This pinion drives a rack from a servo motor's plain shaft. Distances are ahead of the motor's mounting face.

The shaft is 19.01 across, has no keyway and ends at 40. The rack has module 2.5, 20° and straight teeth; it is 25 wide, centred at 40, with its reference line 26.25 from the shaft axis, and 22 teeth must pass per turn. A clamp ring, 50 across, sits from 5.6 to 20.6. Its bore is a 1:10 cone, 22.13 at the front and narrower to the rear, and it has four M6 threads on a 32 circle. Drawn forward, it pulls with 15 kN. It must also come off again with hand tools.

Peak torque is 15 N m, reversing, which makes 545 N at the teeth. The place is dusty and splashed. 3,000 a year.

The grip has to come from the clamp ring, so the pinion ends in a thin sleeve, 14 long, with the matching 1:10 cone outside. Its wall runs from 1.6 down to 0.9: thin enough to close on the shaft. A bore of 19.00 would be 0.01 under the shaft, and the pinion would have to be pressed on. So the bore is ground to 19.02 to 19.03, and the pinion slides on. Closing that play takes the ring at most 0.2 further up the cone, and it has 0.4 before it meets the teeth's rear face. Four clearance holes on the 32 circle let M6 screws pull the ring up. Two more holes are threaded at the front, for screws that push it off.

Twenty-two teeth with the rack's line at 26.25 mean a profile shift of −0.5 and tips of 57.5. The hob undercuts the roots slightly, but 545 N over 25 × 2.5 mm², with a form factor of 3.5, is only about 30 MPa. The width is 38, so the teeth pass the rack on both sides.

42CrMo4 hardens at the teeth and stays tough in the sleeve. The sleeve lies well inside the roots, so the hob runs out freely.

CAD program (build123d, mm):

```python
"""Pinion. z = 0 is its front face, 59 ahead of the motor's mounting face; z runs toward the motor."""

import math
from build123d import *

LEAD_IN = 0.5
CLEARANCE = {2.5: 2.9, 3: 3.4, 4: 4.5, 5: 5.5, 6: 6.4}
BORE_D = 19.025  # 19.02 to 19.03: it slides on the 19.01 shaft, and the clamp ring closes the play
MODULE, TEETH, SHIFT, PRESSURE_ANGLE, BACKLASH = 2.5, 22, -0.5, 20, 0.1
PINION_W = 38
TIP_CHAMFER = 0.8
TIP_D, PITCH_RADIUS = MODULE * (TEETH + 2 + 2 * SHIFT), MODULE * TEETH / 2
BASE_RADIUS = PITCH_RADIUS * math.cos(math.radians(PRESSURE_ANGLE))
ROOT_D, ROOT_LAND = TIP_D - 4.5 * MODULE, 1.4  # the land in degrees, to each side of a gap's middle
CLAMP_CIRCLE, CLAMP_ANGLE, PULLER_THREAD = 32, 70, 10
SLEEVE_D, SLEEVE_L, SLEEVE_TAPER, SLEEVE_EDGE = 22.2, 14, 1 / 10, 0.3  # the pinion's thin nose, which the clamp ring shrinks onto the shaft
UP = (Align.CENTER, Align.CENTER, Align.MIN)


def polar(radius, angle):
    return radius * math.cos(math.radians(angle)), radius * math.sin(math.radians(angle))


def circle_of(diameter, count, start=0):
    return [polar(diameter / 2, start + 360 * i / count) for i in range(count)]


CLAMP_HOLES = circle_of(CLAMP_CIRCLE, 4, CLAMP_ANGLE)
PULLER_HOLES = circle_of(CLAMP_CIRCLE, 2, CLAMP_ANGLE - 45)


def corner_arc(before, point, after):
    """Start, middle and end of the arc that rounds a corner; a sharp corner gives its point."""
    here = Vector(point[:2])
    if len(point) < 3:
        return [here]
    a, b = (Vector(before[:2]) - here).normalized(), (Vector(after[:2]) - here).normalized()
    half, radius = math.acos(a.dot(b)) / 2, point[2]
    return [here + a * radius / math.tan(half), here + (a + b).normalized() * radius * (1 / math.sin(half) - 1), here + b * radius / math.tan(half)]


def outline(points, plane=Plane.XY):
    """A face through the points; a third number rounds that corner."""
    if sum(a[0] * b[1] - a[1] * b[0] for a, b in zip(points, [*points[1:], points[0]])) < 0:
        points = points[::-1]
    arcs = [corner_arc(points[i - 1], p, points[(i + 1) % len(points)]) for i, p in enumerate(points)]
    with BuildSketch(plane) as sketch:
        with BuildLine():
            for last, arc in zip(arcs[-1:] + arcs, arcs):
                Line(last[-1], arc[0])
                if len(arc) > 1:
                    ThreePointArc(*arc)
        make_face()
    return sketch.sketch


def section(profile):
    return outline([(d / 2, *rest) for d, *rest in profile], Plane.XZ)


SLEEVE_END = PINION_W + SLEEVE_L


def pinion_bore(stock=0.0):
    """From the sleeve's end to the front face, with that much left to grind."""
    bore = BORE_D - stock
    return [(BORE_D + 2 * SLEEVE_EDGE, SLEEVE_END), (bore, SLEEVE_END - SLEEVE_EDGE - stock / 2), (bore, LEAD_IN + stock / 2), (BORE_D + 2 * LEAD_IN, 0)]


def sleeve_profile(stock=0.0):
    """From the sleeve's end to its root."""
    return [(SLEEVE_D - SLEEVE_TAPER * SLEEVE_L + stock, SLEEVE_END), (SLEEVE_D + stock, PINION_W)]


def tooth_half_angle(radius):
    def involute(angle):
        return math.tan(angle) - angle

    alpha = math.radians(PRESSURE_ANGLE)
    thickness = MODULE * (math.pi / 2 + 2 * SHIFT * math.tan(alpha)) - BACKLASH
    return math.degrees(thickness / (2 * PITCH_RADIUS) + involute(alpha) - involute(math.acos(min(BASE_RADIUS / radius, 1))))


half_pitch, foot, top = 180 / TEETH, ROOT_D / 2 + 0.75 * MODULE, TIP_D / 2 + 0.2
radii = [top + (foot - top) * i / 7 for i in range(8)]
with BuildSketch() as gap:
    with BuildLine():
        flank = Spline(*[polar(r, half_pitch - tooth_half_angle(r)) for r in radii])
        root = TangentArc(flank @ 1, polar(ROOT_D / 2, ROOT_LAND), tangent=flank % 1)
        mirror(about=Plane.XZ)
        for end in (flank @ 0, root @ 1):
            Line(end, (end.X, -end.Y))
    make_face()
with BuildPart() as pinion:
    Cylinder(TIP_D / 2, PINION_W, align=UP)
    chamfer(pinion.edges().filter_by(GeomType.CIRCLE), TIP_CHAMFER)
    with BuildSketch():
        with PolarLocations(0, TEETH, half_pitch):
            add(gap.sketch)
    extrude(amount=PINION_W, dir=(0, 0, 1), mode=Mode.SUBTRACT)
    revolve(section([(0, SLEEVE_END), *sleeve_profile(), (0, PINION_W)]), Axis.Z)
    revolve(section([(0, SLEEVE_END), *pinion_bore(), (0, 0)]), Axis.Z, mode=Mode.SUBTRACT)
    with Locations(*CLAMP_HOLES):
        Cylinder(CLEARANCE[6] / 2, PINION_W, align=UP, mode=Mode.SUBTRACT)
    with Locations(*PULLER_HOLES):  # two screws in these threads push the clamp ring off its cone
        Cylinder(6 / 2, PULLER_THREAD, align=UP, mode=Mode.SUBTRACT)
        with Locations((0, 0, PULLER_THREAD)):
            Cylinder(CLEARANCE[6] / 2, PINION_W, align=UP, mode=Mode.SUBTRACT)

result = pinion.part
```
